- End wall of a brush housing on a hanging facade washer, at the +y end. Datum: the brush axis; x points at the wall, z up.
- Housing skin: six flats of a twelve-sided prism, inside 438 mm from the axis, from the upper back round to the bottom, plus a flat top reaching x = 8. Its rivet row lies 16 mm inside the end wall's outer face: two 4 mm rivets per flat, 60 mm either side of its middle, and one on top at x = -25. An M6 bolt passes the top at x = -88 in the same row.
- Brush shaft, 20 mm where it passes this end wall, is put in from the wall side.
- Frame leg: M6 bolts at (-125.6, -77.6), (-255.5, -2.6) and (-385.4, 72.4), with 20 mm spacers outside.
- Wheel bracket: M6 bolts at (-90, -395) and (-160, -365). A hard landing puts 765 N on them, straight up at x = -136.
- Constant spray. 50 a year.

This is a large, lightly loaded panel, so 1 mm 5052-H32 is enough if it is kept from drumming. I punch and emboss it on a turret press and fold it on the brake, which suits 50 a year.

Seven flanges, 25 mm deep, fold inward and lie under the skin. They carry the rivet holes and stiffen the rim. Each stops 4 mm short of its corners, so neighbouring folds don't collide.

A 56 mm slot runs from the axis to the free edge: the brush lays straight in, with 18 mm clear round the shaft. Raised lugs, 1.4 mm high on a 48 mm grid, stiffen the flat face and keep away from bolts, spacers and bracket, which need flat seats.

At a hard landing the wheel bolt nearer to the load takes about 490 N and bears with 490 / (6 x 1) = 82 MPa, which the sheet can take.

The part in FreeCAD (millimetres):

```python
"""Far cheek. The brush axis is x = y = 0; x points at the wall, y is up (the brief's z), and z runs inward from the outer face (the brief's -y)."""

import math
import FreeCAD as App
import Part
from FreeCAD import Vector

BASE_TILT = 30
SKIN, SKIN_R = 1, 2  # shroud, cheeks and tray
M6 = 6.6
RIVET_HOLE = 4.2
TREAD_L, TREAD_W, TREAD_H, TREAD_PITCH = 24, 3, 1.4, 48  # the lugs of rolled tread plate are embossed
FRAME_W = -130  # middle plane of the tubes
CHEEK_BOLT_U = (70, 220, 370)
SHROUD_IN, SHROUD_L, LIP_X = 438, 1264, 8
SHROUD_OUT, CHEEK_Y = SHROUD_IN + SKIN, SHROUD_L / 2
FACET_STEP = 30
FACETS = range(120, 271, FACET_STEP)  # the way each facet looks, from +x toward +z
FACET_HALF = SHROUD_IN * math.tan(math.radians(FACET_STEP / 2))
FLANGE, SEAM_Y, SEAM_RIVETS = 25, 616, (-60, 60)
AXLE_SLOT = 56
WHEEL_AT = (-136, -447)
WHEEL_BOLTS = [(-90, -395), (-160, -365)]
BLOCK_X = -88


def cos(angle):
    return math.cos(math.radians(angle))


def sin(angle):
    return math.sin(math.radians(angle))


def polar(radius, angle):
    return radius * cos(angle), radius * sin(angle)


def side_view(u, w):
    """A point of the base as x and z from the brush axis."""
    return w * sin(BASE_TILT) - u * cos(BASE_TILT), w * cos(BASE_TILT) + u * sin(BASE_TILT)


Y = Vector(0, 1, 0)
Z = Vector(0, 0, 1)
ORIGIN = Vector(0, 0, 0)
CHEEK_BOLTS = [side_view(u, FRAME_W) for u in CHEEK_BOLT_U] + WHEEL_BOLTS
SEAM_SPOTS = [(a, x) for a in FACETS for x in SEAM_RIVETS] + [(90, -25)]  # facet, and place across it


def tread_grid(x0, y0, columns, rows, keep=lambda x, y: True):
    """Middles and angles of tread lugs, laid crosswise in turn about (x0, y0)."""
    grid = [(x0 + (i - (columns - 1) / 2) * TREAD_PITCH, y0 + (j - (rows - 1) / 2) * TREAD_PITCH, 45 if (i + j) % 2 else 135) for i in range(columns) for j in range(rows)]
    return [App.Placement(Vector(x, y, 0), App.Rotation(Z, angle)) for x, y, angle in grid if keep(x, y)]


def clear_of(spots, x, y, gap=28):
    return all(math.hypot(x - a, y - b) > gap for a, b in spots)


def emboss(sheet, places, t):
    """Raises a tread lug with 45 degree walls at each place on a sheet of thickness t."""
    a, b, h = TREAD_L / 2, TREAD_W / 2, TREAD_H
    lug = Part.makeWedge(-a - h, 0, -b - h, -b, -a, a + h, h, b + h, b, a)
    lug = lug.rotated(ORIGIN, Vector(1, 0, 0), 90)
    lugs = [lug.transformed(place.toMatrix()) for place in places]
    sheet = sheet.multiFuse(lugs).removeSplitter()
    return sheet.cut([raised.translated(Vector(0, 0, -t)) for raised in lugs])


def shroud_corners(apothem):
    """The folds, from the top lip round to the free lower edge."""
    return [polar(apothem / cos(FACET_STEP / 2), a + FACET_STEP / 2) for a in (90, *FACETS)]


def cheek_tread():
    lanes = [side_view(u, FRAME_W + w) for u in CHEEK_BOLT_U for w in (16, 32)]  # where the spacers slide in behind the legs

    def keep(x, y):
        inside = all(x * cos(a) + y * sin(a) < SHROUD_IN - 26 for a in (90, *FACETS))
        edge = (LIP_X + FACET_HALF) / 2 - y * (FACET_HALF - LIP_X) / (2 * SHROUD_IN)
        bracket = math.hypot(x - WHEEL_AT[0], y - WHEEL_AT[1]) < 120
        return inside and x < edge - 20 and not bracket and not (x > -48 and abs(y) < 46) and clear_of(CHEEK_BOLTS + lanes, x, y)
    return tread_grid(-3.5 * TREAD_PITCH, 0, 11, 17, keep)


def make_flange(angle):
    """The folded edge of the cheek under one facet of the shroud."""
    flat = SHROUD_IN - SKIN - SKIN_R
    bend = SKIN + SKIN_R

    def at(x, z):
        return Vector(x, FACET_HALF - 4, z)

    def on_bend(radius):
        return at(flat + radius * cos(45), -bend + radius * sin(45))

    section = Part.Wire([
        Part.makeLine(at(SHROUD_IN, -FLANGE), at(SHROUD_IN, -bend)),
        Part.Arc(at(SHROUD_IN, -bend), on_bend(bend), at(flat, 0)).toShape(),
        Part.makeLine(at(flat, 0), at(flat - 1, 0)),
        Part.makeLine(at(flat - 1, 0), at(flat - 1, -SKIN)),
        Part.makeLine(at(flat - 1, -SKIN), at(flat, -SKIN)),
        Part.Arc(at(flat, -SKIN), on_bend(SKIN_R), at(SHROUD_IN - SKIN, -bend)).toShape(),
        Part.makeLine(at(SHROUD_IN - SKIN, -bend), at(SHROUD_IN - SKIN, -FLANGE)),
        Part.makeLine(at(SHROUD_IN - SKIN, -FLANGE), at(SHROUD_IN, -FLANGE)),
    ])
    length = FACET_HALF + (LIP_X if angle == 90 else FACET_HALF) - 8
    return Part.Face(section).extrude(Y * -length).rotated(ORIGIN, Z, angle)


def make_near_cheek():
    """Seen from the side, with its outside on z = 0; seven flanges fold in under the shroud."""
    flat = SHROUD_IN - SKIN - SKIN_R
    outline = [Vector(x, y, 0) for x, y in [(LIP_X, flat), *shroud_corners(flat)]]
    cheek = Part.Face(Part.makePolygon(outline + outline[:1])).extrude(Vector(0, 0, -SKIN))

    # the axle slot is open toward the wall
    r = AXLE_SLOT / 2
    top, bottom = Vector(0, r, 0), Vector(0, -r, 0)
    sides = Part.makePolygon([bottom, Vector(FACET_HALF, -r, 0), Vector(FACET_HALF, r, 0), top])
    slot = Part.Wire([Part.Arc(top, Vector(-r, 0, 0), bottom).toShape()] + sides.Edges)
    holes = [Part.Face(slot).extrude(Vector(0, 0, -SKIN))]
    holes += [Part.makeCylinder(M6 / 2, 3 * SKIN, Vector(x, y, -2 * SKIN)) for x, y in CHEEK_BOLTS]

    cheek = cheek.multiFuse([make_flange(angle) for angle in (90, *FACETS)]).removeSplitter()

    for a, x in SEAM_SPOTS:
        out = Vector(cos(a), sin(a), 0)
        across = Vector(sin(a), -cos(a), 0)
        spot = out * (SHROUD_OUT - 5) + across * x + Vector(0, 0, SEAM_Y - CHEEK_Y)
        holes.append(Part.makeCylinder(RIVET_HOLE / 2, 10, spot, out))
    holes.append(Part.makeCylinder(M6 / 2, 10, Vector(BLOCK_X, SHROUD_IN - 5, SEAM_Y - CHEEK_Y), Y))
    cheek = cheek.cut(holes)
    return emboss(cheek, cheek_tread(), SKIN)


result = make_near_cheek().mirror(ORIGIN, Z)
Part.show(result)
```
